Each leg of our garden lounger meets its side rail at a right angle, and that corner needs stiffening along the rail. Design the piece that does it; with four per lounger we use 6,000 a year.

Take the inner corner between leg and rail as datum. The rail's underside is 25 mm wide and runs level from there; the rail is 75 mm high. The leg's edge is 35 mm wide and runs straight down for at least 240 mm. The leg's stretcher is housed in another face. If a loaded lounger is dragged, about 230 N acts at the foot, 275 mm below the rail, in either direction: 63 Nm at the corner, shared with the leg's own joint. The piece is seen from the side, so fixings should enter from below or be hidden. It lives outdoors.

A solid teak triangle, 80 mm along the rail and 75 mm down the leg, stiffens the corner and looks tidy from the side. At 25 mm it is as thick as the rail. Its grain runs along the slope, from leg to rail, so the push that closes the corner presses it nearly along the grain. The opposite push loads its glue, dowel and screws.

A hidden 10 mm dowel, 36 mm down, ties it to the leg. Two 45 mm screws go up into the rail, 34 and 55 mm from the leg. Their heads sit in 14 mm bores, 14 mm below the rail, so 31 mm of each screw holds in the rail. The dowel hole is 21 mm deep and ends 6 mm short of the first bore.

The brace is mitred from strip, counterbored on the router and drilled in a jig.

The part in OpenSCAD (millimetres):

```openscad
// Brace.

$fn = 96;
eps = 0.01;

RAIL_T = 25;
BRACE_L = 80;
BRACE_H = 75;
BRACE_DOWEL_DROP = 36;
// screws into the rail, sunk in the brace
BRACE_SCREW_XS = [34, 55];
BRACE_SEAT = 14;
BRACE_BORE_D = 14;
SCREW_HEAD_D = 8;
SCREW_HOLE_D = 4.5;
DOWEL_D = 10;
DOWEL_HOLE_DEPTH = 21;

// Bore, 90 degree countersink and screw hole, with the seat at z = 0.
module screw_hole() {
    csk_h = (SCREW_HEAD_D - SCREW_HOLE_D) / 2;
    rotate_extrude()
        polygon([
            [0, -BRACE_H],
            [BRACE_BORE_D / 2, -BRACE_H],
            [BRACE_BORE_D / 2, 0],
            [SCREW_HEAD_D / 2, 0],
            [SCREW_HOLE_D / 2, csk_h],
            [SCREW_HOLE_D / 2, BRACE_SEAT + eps],
            [0, BRACE_SEAT + eps]
        ]);
}

module dowel_hole() {
    translate([-eps, 0, -BRACE_DOWEL_DROP])
        rotate([0, 90, 0])
            cylinder(d = DOWEL_D, h = DOWEL_HOLE_DEPTH + eps);
}

module brace() {
    difference() {
        rotate([90, 0, 0])
            linear_extrude(height = RAIL_T, center = true)
                polygon([[0, 0], [0, -BRACE_H], [BRACE_L, 0]]);

        for (x = BRACE_SCREW_XS)
            translate([x, 0, -BRACE_SEAT])
                screw_hole();

        dowel_hole();
    }
}

brace();
```
